- Task: take the drive from three planets and turn a wheelchair wheel's aluminium shell.
- Datum: the shell's flat seat, a rim 105.6 mm across with six screw bosses that reach 119.4 mm across, turned clear to 123 mm; plus is toward the motor.
- Shell: a 100 mm pilot bore below the seat, 6.5 mm deep, and six M4 threads on 55.5 mm radius.
- Pinions: module 1, 18 teeth, on 36 mm radius, with teeth from −5.9 to 4.9. The ratio is 5 to 1. They enter from the motor side when the hub is closed.
- From 4.9 upward, larger gears sweep across the seat and everything on it.
- A fixed plate of 43.2 mm radius stands inside, below the datum.
- Torque: 55 N m in drive; up to 110 N m when the brake holds, with the gears' drag.
- Grease; 6,000 a year.

The ratio sets 90 teeth. With the brake holding, each pinion pushes with 110 N m / 3 / 45 mm = 815 N, too much for teeth cut in the aluminium shell. A separate ring of 42CrMo4 is forged, so little is wasted from its open middle, then turned and broached.

The ring is 10 mm wide: 6 mm stand in the pilot bore and 4 mm form a flange on the seat. That uses nearly all of the pinions' length and leaves 0.9 mm under the gears that sweep over it. For the same reason the six screws are countersunk.

The pilot is 99.9 mm, which leaves 3.7 mm of steel behind the tooth roots. The teeth reach in to 88.4 mm diameter, 1 mm clear of the fixed plate.

On the screws' circle 110 N m is 330 N for each M4, which their clamping carries by friction. The teeth are bevelled on the motor side, so the pinions find their way in.

CAD program (FreeCAD, mm):

```python
"""Ring gear.

z = 0 is its end in the pilot bore, and z points toward the motor; the shell's seat, the brief's datum, is at z = 6.
"""

from math import acos, cos, radians, sin, tan

import FreeCAD as App
import Part
from FreeCAD import Vector

RING_PILOT_D = 100
RING_SCREW_R = 55.5
PILOT_PLAY = 0.1
MODULE = 1
RING_TEETH = 90
RING_BACKLASH = 0.12
RING_TIP_D, RING_WIDTH, RING_FLANGE, RING_FLANGE_D = 88.4, 10, 4, 123
CLEARANCE = {2: 2.2, 3: 3.4, 4: 4.5, 5: 5.5}
SUNK_HEAD = 2.24  # ISO 10642, times the thread


def polar(r, angle):
    return Vector(r * cos(radians(angle)), r * sin(radians(angle)), 0)


def circle_of(r, count, start=0):
    return [polar(r, start + 360 * k / count) for k in range(count)]


RING_SCREWS = circle_of(RING_SCREW_R, 6, 30)


def countersunk(places, size, z, thick):
    """Clearance holes for ISO 10642 heads, down from the face at z."""
    head, hole = SUNK_HEAD * size / 2, CLEARANCE[size] / 2
    neck = z - (head - hole)
    bottom = z - thick - 0.5
    tools = []
    for p in places:
        shank = Part.makeCylinder(hole, neck - bottom, p + Vector(0, 0, bottom))
        sink = Part.makeCone(hole, head + 0.5, z + 0.5 - neck, p + Vector(0, 0, neck))
        tools.append(shank.fuse(sink))
    return tools


def tooth_flank(teeth, thickness, root, tip):
    """(radius, half angle) along a 20 degree involute, for a tooth of that thickness on the pitch circle."""
    pitch_r, pressure = MODULE * teeth / 2, radians(20)
    base = pitch_r * cos(pressure)
    half = lambda r: (thickness / (2 * pitch_r) + tan(pressure) - pressure - tan(acos(base / r)) + acos(base / r)) / radians(1)
    return [(r, half(r)) for r in (root, root + 0.45 * (tip - root), tip)]


def toothed(teeth, flank):
    """A gear's outline, with a tooth on the x axis."""
    step = 360 / teeth
    (root, foot), (tip, crest) = flank[0], flank[-1]
    edges = []
    for k in range(teeth):
        middle = k * step
        rising = [polar(r, middle - a) for r, a in flank]
        falling = [polar(r, middle + a) for r, a in reversed(flank)]
        for points in (
            rising,
            [rising[-1], polar(tip, middle), falling[0]],
            falling,
            [falling[-1], polar(root, middle + step / 2), polar(root, middle + step - foot)],
        ):
            edges.append(Part.Arc(*points).toShape())
    return Part.Face(Part.Wire(edges))


RING_GAP = tooth_flank(RING_TEETH, MODULE * radians(90) + RING_BACKLASH, RING_TIP_D / 2, MODULE * (RING_TEETH / 2 + 1.25))
RING_HUB_R = (RING_PILOT_D - PILOT_PLAY) / 2

lead_in = Part.makeCone(RING_HUB_R - 0.5, RING_HUB_R, 0.5)
hub = Part.makeCylinder(RING_HUB_R, RING_WIDTH - RING_FLANGE - 0.5, Vector(0, 0, 0.5))
flange = Part.makeCylinder(RING_FLANGE_D / 2, RING_FLANGE, Vector(0, 0, RING_WIDTH - RING_FLANGE))
ring = lead_in.fuse(hub).fuse(flange).removeSplitter()

ring = ring.cut(toothed(RING_TEETH, RING_GAP).extrude(Vector(0, 0, RING_WIDTH)))
ring = ring.cut(Part.makeCone(RING_TIP_D / 2 - 1, RING_TIP_D / 2 + 1.6, 2.6, Vector(0, 0, RING_WIDTH - 1.6)))
for screw_hole in countersunk(RING_SCREWS, 4, RING_WIDTH, RING_FLANGE):
    ring = ring.cut(screw_hole)

result = ring
Part.show(result)
```
